Under the nose of a robotic mower, this part holds the caster's sliding stem; one is made a year, for outdoor use. The datum is the top of the caster's swivel, 35 mm below a 10 mm plastic plate with a 12 mm hole, through which an M8 x 12 bolt comes from above at 10 N m. The stem is 14 mm in diameter, stands 32 mm high and runs in two bought bushes 16 mm outside and 8 mm long; its 4 mm cross pin, 21 mm up, sticks out on one side, may drop 4 mm and must not turn. A snagged caster puts 130 N sideways at the ground, 186 mm below the plate, and a switch stands 30 mm from the axis.

The snag gives 130 x 0.186 = 24 N m at the plate, and that decides the shape. On a plain 22 mm body the bolt would have an 11 mm lever and pull 2.2 kN. A 58 mm flange, 3 mm thick, gives it 29 mm and 0.83 kN, and still clears the switch. Four tapping screws at 24 mm radius help.

A spigot 9.9 mm long fills the plate's hole, so that the bolt squeezes the plastic by only 0.1 mm and then seats on metal. The bolt's head alone, 13 mm across flats, would overlap the 12 mm hole by only 0.5 mm at the flats, and a snag might pull it through the plate. So a steel washer 16 mm outside and 1.6 mm thick goes under the head and bears on 88 mm2 of plastic. The squeeze of 1% takes about 1.8 kN of the bolt's 6 kN, and 10.4 mm of thread still holds in the spacer.

The part is turned from 6061. The bore is 16 mm for the bushes and 32.5 mm deep, 0.5 mm more than the stem. At the flange the tube carries 24,000/753 = 32 MPa. A slot 4.3 mm wide, milled through one wall, guides the pin, stops the stem turning and ends its drop at 4 mm.

CAD program (FreeCAD, mm):

```python
"""Caster spacer."""

import FreeCAD as App
import Part
from FreeCAD import Vector
from math import cos, radians, sin

TAPPER_CLEAR = 4
LID_T = 10
STEM_D, STEM_L, STEM_CHAMFER = 22, 35, 0.3
STEM_SPIGOT_D = 12
STEM_PLAY = 0.1
STEM_SPIGOT_L = LID_T - 0.1  # faced to the plate as measured: the bolt, at 10 N m and with a 16 mm washer, squeezes it 1% and seats on metal
STEM_FLANGE_D, STEM_FLANGE_T, STEM_SCREW_R, STEM_SCREW_ANGLES = 58, 3, 24, (30, 150, 210, 330)  # the flange takes the caster's leverage
SLIDE_DROP = 4
LINER_D = 16
LINER_DEPTH = 32.5
PIN_D = 4
PIN_Z = 21
PIN_PLAY = 0.3


def polar(r, angle):
    return r * cos(radians(angle)), r * sin(radians(angle))


STEM_HOLES = [polar(STEM_SCREW_R, a) for a in STEM_SCREW_ANGLES]


def turned(*outline):
    """Half section on the plane XZ from (radius, height) corners, to revolve about Z."""
    points = [Vector(x, 0, z) for x, z in outline]
    return Part.Face(Part.makePolygon(points + points[:1]))


r, bore, c, spigot, top = STEM_D / 2, LINER_D / 2, STEM_CHAMFER, (STEM_SPIGOT_D - STEM_PLAY) / 2, STEM_L + STEM_SPIGOT_L
flange, under = STEM_FLANGE_D / 2, STEM_L - STEM_FLANGE_T
spacer = turned((bore + c, 0), (r - c, 0), (r, c), (r, under), (flange, under), (flange, STEM_L), (spigot, STEM_L), (spigot, top - c), (spigot - c, top),
                (4, top), (4, LINER_DEPTH), (bore, LINER_DEPTH), (bore, c)).revolve(Vector(0, 0, 0), Vector(0, 0, 1), 360)
holes = [Part.makeCylinder(TAPPER_CLEAR / 2, STEM_FLANGE_T, Vector(x, y, under)) for x, y in STEM_HOLES]

slot_r = (PIN_D + PIN_PLAY) / 2
high = PIN_Z + PIN_PLAY / 2
low = high - SLIDE_DROP
slot = Part.Wire([
    Part.LineSegment(Vector(slot_r, 0, low), Vector(slot_r, 0, high)).toShape(),
    Part.Arc(Vector(slot_r, 0, high), Vector(0, 0, high + slot_r), Vector(-slot_r, 0, high)).toShape(),
    Part.LineSegment(Vector(-slot_r, 0, high), Vector(-slot_r, 0, low)).toShape(),
    Part.Arc(Vector(-slot_r, 0, low), Vector(0, 0, low - slot_r), Vector(slot_r, 0, low)).toShape(),
])
pin_slot = Part.Face(slot).extrude(Vector(0, STEM_D, 0))

result = spacer.cut(holes + [pin_slot])
Part.show(result)
```
